Three electrical units of a warehouse vehicle, 0.65 kg together, need a common mount at the end of its frame. Their feet are 66, 48 and 30 mm wide and 94 high, each with two holes for M4, 80 apart on its upright centre line; leads leave above and below. Measure from the upper end corner of a horizontal 40 mm tube: a second tube runs parallel with its underside 96 mm higher and ends 100 mm further out, and the vehicle's skin stands 170 mm out. The tubes' side faces are flush, and the units must stand on the tubes' side of that plane, clear of both tubes. A fitter changes them from the front only. The yearly need is 200.

Access from the front only rules out loose nuts, so the units screw into threads in the mount itself. That sets the thickness: 4 mm of S235 gives an M4 thread more than five turns. The load of 0.65 kg hardly matters.

The plate is a laser-cut rectangle, 198 x 152 mm with 6 mm corners, welded flat against both tubes. It laps the lower one by 36 x 34 mm and the upper one by 22 mm in height.

The three feet stand side by side with gaps of 4 mm, from 8 to 160 mm out, so they clear the lower tube's end and the plate stops 8 mm short of the skin. Their pairs of holes are centred 22 mm below the plate's middle. That leaves 29 mm between the feet and the upper tube for the leads to turn. The six holes are tapped in a jig.

The part in CadQuery (millimetres):

```python
"""Fuse plate, about its middle, which lies 63 mm out from the lower tube's upper end corner and 42 mm above it.

x runs outward and y up; the face at z = 4 lies against the tubes and carries the units.
"""

import cadquery as cq

PANEL_T = 4
WING = (198, 152)
FOOT_SCREWS = 80
BLOCK_AT, CONTACTOR_AT, FUSE_AT = ((x, -22) for x in (-22, 39, 82))
SIDES = (-1, 1)


def foot_holes(*places):
    return [(x, y + way * FOOT_SCREWS / 2) for x, y in places for way in SIDES]


FUSE_TAPS = foot_holes(BLOCK_AT, CONTACTOR_AT, FUSE_AT)
tap_d = 4
corner = 6

result = (
    cq.Workplane("XY")
    .rect(*WING)
    .extrude(PANEL_T)
    .edges("|Z")
    .fillet(corner)
    .cut(cq.Workplane("XY").pushPoints(FUSE_TAPS).circle(tap_d / 2).extrude(PANEL_T))
)
```
